Inside a small robot joint, a tube has to lead the wires through the motor and bring the output's angle back to a sensor at the rear. Counting from its front end, it is held in a 9.6 mm bore of the output drum by two M2.5 set screws 2.3 mm back, and sealed there by an O-ring. From 17 mm back it runs inside the motor shaft's 11 mm bore, which spins round it at up to 5,000 rpm. A lip seal for a 10 mm shaft lies 57 to 60 mm back, and a 10 × 15 × 4 mm ball bearing ends at 64.5 mm. An encoder ring with a 12 mm bore, 1.8 mm wide, has its rear face at 67.5 mm. The wires are 4.3 mm over all, but their plugs are 6 mm wide and must pass, and a bush of 8.1 mm presses into the front. 600 a year.

The plugs set the bore at 8 mm, and the spinning shaft leaves 11 mm outside. That leaves room only for a thin tube. It is turned from 304 stainless, which stays stiff at that wall and gives the seal a surface that won't rust.

Over most of its length the tube is 9.58 mm across. The wall is 0.8 mm, and the gap to the shaft 0.7 mm. The front slides into the drum with 0.02 mm of play. An 8 mm long journal of 9.99 mm serves both bearing and lip seal, and the smaller front lets them pass over it freely. Under the lip it is plunge-ground to Ra 0.2 to 0.8 µm after turning, as a turned spiral would pump grease past the seal.

Behind the journal a step of 11.2 mm stops the bearing's inner ring without touching the outer one. The encoder ring sits on 11.96 mm, against a 15 mm flange 0.8 mm thick that sets its distance from the sensor. The bore is reamed for the bush and broken at both ends, so the wires don't meet a sharp edge.

CAD program (FreeCAD, mm):

```python
"""Cable tube 14. Its front end lies at z = 29.5, and +Z points to the front."""

import math
import FreeCAD as App
import Part
from FreeCAD import Vector

LEAD_IN = 0.4
FIT_PLAY = 0.02
SPIGOT_PLAY = 0.01
SLIDE = 0.005
EDGE = 0.3

# One size of joint module. Its origin is the housing's face for the gear, and +Z points to the output.
cup_length = 23.5
boss_width = 2.4
cup_screw_length = 8
stack = 8
end_turns = 3
brake_width = 8

AIR = 0.5  # between neighbours that must not touch
STACK_FRONT = -11.5
CASE_FLOOR = 3.5
TUBE_D = 10
TUBE_FRONT_D = 9.6
TUBE_BORE = 8
TUBE_JOURNAL = 8
TUBE_SHOULDER_D = 11.2
RING_SEAT_D = 12
TUBE_FLANGE_D = 15
TUBE_FLANGE_WIDTH = 0.8
RING_FACE = 3.5

stack_back = STACK_FRONT - stack
case_floor = stack_back - end_turns - AIR
case_back = case_floor - CASE_FLOOR
brake_back = case_back - brake_width
tail = brake_back - AIR
ring_face = brake_back - RING_FACE
drum_face = cup_length - boss_width + cup_screw_length + 0.4


def chamfered(corners):
    """The points of an outline whose corners are (r, z) or (r, z, chamfer)."""
    points = []
    for k, (r, z, *size) in enumerate(corners):
        if not any(size):
            points.append((r, z))
            continue
        for other in (corners[k - 1], corners[(k + 1) % len(corners)]):
            share = size[0] / math.dist((r, z), other[:2])
            points.append((r + (other[0] - r) * share, z + (other[1] - z) * share))
    return points


def half_section(corners):
    """A face in the XZ plane, to revolve about Z."""
    points = [Vector(r, 0, z) for r, z in chamfered(corners)]
    return Part.Face(Part.makePolygon(points + points[:1]))


def tube_section():
    """From the flange behind the output's encoder ring, past the ring's seat and the journal, to the front; the bore's ends are broken for the harness and its bush."""
    front, journal, seat, back = TUBE_FRONT_D / 2 - SPIGOT_PLAY, TUBE_D / 2 - SLIDE, RING_SEAT_D / 2 - FIT_PLAY, ring_face - TUBE_FLANGE_WIDTH
    return [(TUBE_FLANGE_D / 2, back), (TUBE_FLANGE_D / 2, ring_face), (seat, ring_face), (seat, tail - AIR - LEAD_IN), (TUBE_SHOULDER_D / 2, tail - AIR),
            (TUBE_SHOULDER_D / 2, tail), (journal, tail), (journal, tail + TUBE_JOURNAL), (front, tail + TUBE_JOURNAL + 1),
            (front, drum_face, 0.2), (TUBE_BORE / 2, drum_face, EDGE), (TUBE_BORE / 2, back, 0.8)]


result = half_section(tube_section()).revolve(Vector(0, 0, 0), Vector(0, 0, 1), 360)
Part.show(result)
```
